- Two channels, one on each side, join five steel plates into a panelboard's inner front and give the outer front's clamps something to grip. 4,000 a year.
- Datum: the plates' front face, z = 0; the panel's centre line, x = 0; and mid-length.
- Plates: 1.5 mm thick, edge at x = 150, together 1,547 mm long. The main breaker's plate is sunk by 16 mm inside x = 121.5, and its bend reaches out to x = 123. Their 4.2 mm tapping screws are at x = 135, at −29, −23, −16, −14, −4, 4, 18, 24 and 29 pitches of 25.4 mm.
- Posts: tops at z = −3; 4.8 mm screws at x = 135, at ±11 and ±26 pitches, pass through plate and channel.
- Clamps: 12 mm wide, turning about x = 150. They pull forward at z = 14.5 and need an edge at x = 156.5 to stop against. About 100 N each, from M6 screws, at 240.5 and 721.5 mm to either side of mid-length. They also earth the outer front, so they need bare metal to pull on.
- Branch cables run outside x = 170.

Between plate and post there are 1.5 mm, so the channel is 1.5 mm sheet: a flange under the plates, a wall outside their edge, and a lip turned back inward for the clamps. The flange runs from x = 124, the wall stands at 163 to 164.5, and the lip ends at 156.5.

The plates' screw rows are not symmetrical about mid-length. With a 3.3 mm pilot at every pitch from −29 to 29, and 5.3 mm holes at the four post rows, one piece serves both sides when turned end for end.

The lip is the weak place. With 100 N at its edge, 6.5 mm from the wall, 12 mm of width sees 650 / 4.5 = 144 MPa, so the clamps must be tightened gently. Their M6 screws give 100 N at about 0.2 × 6 × 100 = 120 N mm, or 0.12 N m. A screwdriver easily gives 1 N m, which would bend the lip. Even fingers on the screw's head can give 0.3 N m, or 144 × 0.3 / 0.12 = 360 MPa, too much for mild steel. So the front's label must call for a torque screwdriver set to 0.12 N m.

The long blank is laser cut. The brake turns the lip first, then the web. Powder coat follows, with the screw holes left bare for earthing. Four lands under the lip, each 30 mm long and centred on a clamp, are masked too: paint there would leave the outer front unearthed.

CAD program (build123d, mm):

```python
"""Side channel."""

import math
from build123d import *

PILOT_42 = 3.3
CLEAR_48 = 5.3
SHEET = 1.5  # 16 gauge as metric stock
PITCH = 25.4
POST_ROWS = (-26, -11, 11, 26)
FRONT_Z = 165
FRONT_L = 1547
PLATE_SCREW_X = 135
CHANNEL_IN, CHANNEL_OUT, CHANNEL_LIP, CHANNEL_TOP = 124, 164.5, 156.5, 181
CHANNEL_ROWS = 29


def turned(point, angle, about=(0, 0)):
    """A point (x, z), given from a pivot, after the pivot has turned about +y."""
    c, s = math.cos(math.radians(angle)), math.sin(math.radians(angle))
    return (about[0] + point[0] * c + point[1] * s, about[1] - point[0] * s + point[1] * c)


def less(a, b):
    return (a[0] - b[0], a[1] - b[1])


def heading(a, b):
    return math.degrees(math.atan2(b[1] - a[1], b[0] - a[0]))


def slope(angle):
    return math.tan(math.radians(angle))


SIDES = (-1, 1)
CUT = Mode.SUBTRACT


def discs(plane, d, places):
    with BuildSketch(plane) as sketch:
        with Locations(*places):
            Circle(d / 2)
    return sketch.sketch


def strip(plane, start, way, moves, t):
    """The section of a bent strip. Its middle line leaves start at the angle way; a move is a length, or (angle to the left, inside radius)."""
    with BuildSketch(plane) as sketch:
        with BuildLine():
            tips = []
            for side in SIDES:
                angle = way
                first = at = turned((0, side * t / 2), -angle, start)
                for move in moves:
                    if isinstance(move, tuple):
                        centre = turned((0, math.copysign(move[1] + t / 2, move[0]) - side * t / 2), -angle, at)
                        half, to = (turned(less(at, centre), -move[0] * share, centre) for share in (0.5, 1))
                        ThreePointArc(at, half, to)
                        angle += move[0]
                    else:
                        to = turned((move, 0), -angle, at)
                        Line(at, to)
                    at = to
                tips.append((first, at))
            for pair in zip(*tips):
                Line(*pair)
        make_face()
    return sketch.sketch


def folds(points, t, radius):
    """The flats and bends of a strip whose middle line has these corners."""
    ways = [heading(a, b) for a, b in zip(points, points[1:])]
    bends = [0, *((b - a + 180) % 360 - 180 for a, b in zip(ways, ways[1:])), 0]
    setbacks = [(radius + t / 2) * slope(abs(bend) / 2) for bend in bends]
    moves = []
    for k in range(len(ways)):
        moves += [math.dist(points[k], points[k + 1]) - setbacks[k] - setbacks[k + 1], (bends[k + 1], radius)]
    return moves[:-1]


def folded(plane, points, t, radius=None):
    """A sheet section along the corners of its middle line, bent at one thickness unless a radius is given."""
    return strip(plane, points[0], heading(*points[:2]), folds(points, t, radius or t), t)


x, low, high = CHANNEL_OUT - SHEET / 2, -1.5 * SHEET, CHANNEL_TOP - FRONT_Z - SHEET / 2
rows = [row for row in range(-CHANNEL_ROWS, CHANNEL_ROWS + 1) if row not in POST_ROWS]
with BuildPart() as channel:
    extrude(folded(Plane.XZ, [(CHANNEL_IN, low), (x, low), (x, high), (CHANNEL_LIP, high)], SHEET), FRONT_L / 2, both=True)
    extrude(discs(Plane.XY, PILOT_42, [(PLATE_SCREW_X, row * PITCH) for row in rows]), -2 * SHEET, mode=CUT)
    extrude(discs(Plane.XY, CLEAR_48, [(PLATE_SCREW_X, row * PITCH) for row in POST_ROWS]), -2 * SHEET, mode=CUT)

result = channel.part
```
